The weather cover of an open-sided shuttle rests on six 25 mm steel pads with M6 threads at x = ±455 mm, y = 800, 1,600 and 2,400, z = 1,694 (x from the middle, y rearward from the front axle, z from the road), and on soft tape along two bars at x = ±160 that run level and, behind y = 2,500, fall on a radius of about 6.5 m. It meets a windscreen frame that rises at 43° and ends at y = 370, z = 1,622, has side mouldings bonded over it from x = ±436 outward, is held down through them by M6 screws with 25 mm steel washers on rubber ones, and carries two aerials with M12 stems at x = 0, y = 1,500 and 2,150. It sees sun, frost and 500 N/m² of snow, must cover the cabin to y = 3,350, and 100 are made yearly.

A single sheet has no seam to leak, and 100 a year suits vacuum forming. I use 3 mm ABS, about 9 kg, trimmed to 938 x 2,982 mm and painted, because sun makes bare ABS brittle.

The section is crowned on a radius of about 6 m, so water runs off and the sheet is stiffer. Flat strips along both sides seat on the pads and give the mouldings 33 mm of lap. The front curves down toward the windscreen and the rear follows the bars. Nothing is undercut, so the sheet lifts straight off its tool.

ABS grows about 68 millionths per degree more than steel. Over the 800 mm from the middle pads, 50 °C moves it 2.7 mm. Six 14 mm holes leave 4 mm round each M6 screw. Two 12.5 mm holes take the aerials. The front edge is cut straight at y = 390. That is 20 mm behind the windscreen frame in the middle, but the frame's end leans back, and at the flat strips 7.5 mm are left. 50 °C moves the edge, 1,210 mm from the middle pads, by 4.1 mm. A cut at y = 385 would leave only 2.5 mm there, and a hot roof would push against the frame. The mouldings' inner front corners stand at y = 386 and come within 1.5 mm of the frame in that heat, so I ask their designer to cut them back to y = 390 too. The slot needs a cover: the ribbed rubber strip along the frame ends with it, so rain falls into the cabin. I ask the frame's designer for a plain EPDM strip 80 mm wide in its place, across the roof and both mouldings. Once the roof is screwed down, it is bonded at least 25 mm onto each side of the slot, which is 24 mm wide along the slope in the middle, with 6 mm of slack for the 4.1 mm of movement. The mouldings stand 3 mm above the roof, so the steps at their edges are filled with sealant first, or rain runs in under the strip. The joint then needs a rain test.

CAD program (CadQuery, mm):

```python
"""Roof. The finished piece has its origin at the brief's x = 0, y = 1,900, z = 1,600; its x runs rearward, its y to the car's right, its z up."""

from math import cos, radians, sin, sqrt
import cadquery as cq

SIDES = (1, -1)  # left, right
M12_HOLE = 12.5
WALL = 3
BOND = 0.2  # glue between panels that lap
LAYER = WALL + BOND
RAKE = 43
SCREEN_Y, SCREEN_Z = -445, 862
CROWN_R, CROWN_X = 6000, 430
LAND = CROWN_R - sqrt(CROWN_R**2 - CROWN_X**2)  # the flat beside the crown lies this far under its top
ROOF_Z, BROW_R, FALL_Y, FALL_R, ROOF_END_Y = 1716, 350, 2500, 6500, 3372
SCREEN_L = (ROOF_Z - BROW_R * (1 - cos(radians(RAKE))) - SCREEN_Z) / sin(radians(RAKE))
BROW_Y = SCREEN_Y + SCREEN_L * cos(radians(RAKE)) + BROW_R * sin(radians(RAKE))
STUD_X = 455
ROOF_STUDS = (800, 1600, 2400)
ROOF_HOLE = 14
AERIAL_Y, GNSS_Y = 1500, 2150
ORIGIN_Y, ORIGIN_Z = 1900, 1600
ROOF_X, ROOF_FRONT_Y = 469, 390  # its front edge stays clear of the windscreen frame when hot


def crown_x(depth):
    """Half the width of the crown, at that depth under the canopy's surface."""
    return sqrt((CROWN_R - depth) ** 2 - (CROWN_R - LAND - depth) ** 2)


def roof_section(y):
    """The section of the panel, across the car at y."""
    top, bottom = LAYER, LAYER + WALL
    return (
        cq.Workplane("YZ", origin=(y - ORIGIN_Y, 0, ROOF_Z - ORIGIN_Z))
        .moveTo(-ROOF_X, -LAND - top)
        .lineTo(-crown_x(top), -LAND - top)
        .threePointArc((0, -top), (crown_x(top), -LAND - top))
        .lineTo(ROOF_X, -LAND - top)
        .lineTo(ROOF_X, -LAND - bottom)
        .lineTo(crown_x(bottom), -LAND - bottom)
        .threePointArc((0, -bottom), (-crown_x(bottom), -LAND - bottom))
        .lineTo(-ROOF_X, -LAND - bottom)
        .close()
    )


brow = roof_section(BROW_Y).revolve(RAKE, (0, -BROW_R), (-1, -BROW_R))
middle = roof_section(BROW_Y).extrude(FALL_Y - BROW_Y)
fall = roof_section(FALL_Y).revolve(9, (0, -FALL_R), (1, -FALL_R))

trim = cq.Workplane("XY", origin=(ROOF_FRONT_Y - ORIGIN_Y, 0, 0)).box(
    ROOF_END_Y - ROOF_FRONT_Y, 1200, 1000, centered=(False, True, True)
)

screw_holes = (
    cq.Workplane("XY")
    .pushPoints([(y - ORIGIN_Y, s * STUD_X) for s in SIDES for y in ROOF_STUDS])
    .circle(ROOF_HOLE / 2)
    .extrude(200)
)
aerial_holes = (
    cq.Workplane("XY")
    .pushPoints([(y - ORIGIN_Y, 0) for y in (AERIAL_Y, GNSS_Y)])
    .circle(M12_HOLE / 2)
    .extrude(200)
)

result = middle.union(brow).union(fall).intersect(trim).cut(screw_holes).cut(aerial_holes)
```
